In this cable's end, the braided screen is folded back over the jacket and a metal sleeve is crimped on top. Something has to sit between jacket and braid so that the crimp does not squash the signal pairs. That is this part.

The jacket is 6.5 mm across and ends 7 mm ahead of a lip in the plug's housing. The lip has a 6.8 mm opening. The part also rests against the lip and passes the cable's pull, 89 N, into it. Over it go the braid, 0.2 mm thick, and foil tape, 0.13 mm thick. The sleeve, 6 mm long with a 9.0 mm bore, must slide over all that before it is crimped. The braid's wires are fine and must not be cut. Indoor use; 200,000 a year.

Seven millimetres from lip to jacket end sets the length, and it backs the whole 6 mm sleeve. The bore is 6.8 mm, which slips over the jacket with 0.3 mm to spare and matches the lip's opening, so the full end face bears.

Outside, braid and tape add 0.66 mm to the diameter. An 8 mm ring brings the stack to 8.66 mm, which leaves the sleeve 0.34 mm to slide. The wall is then 0.6 mm. The end face has 13.9 mm², so an 89 N pull puts only 6 MPa on it.

Brass tube conducts and can be drawn to order at 8 x 0.6 mm; the year's rings take 1.4 km of it, plus the saw cuts. The part is then just sawn to length. Tumbling afterwards takes off the sharp edges that would cut the braid.

The model, in FreeCAD:

```python
"""Support ring."""

import FreeCAD as App
import Part
from FreeCAD import Vector

ring_l = 7
ring_d = 8
ring_bore = 6.8

axis = Vector(1, 0, 0)
outer = Part.makeCylinder(ring_d / 2, ring_l, Vector(0, 0, 0), axis)
bore = Part.makeCylinder(ring_bore / 2, ring_l, Vector(0, 0, 0), axis)

result = outer.cut(bore)
Part.show(result)
```
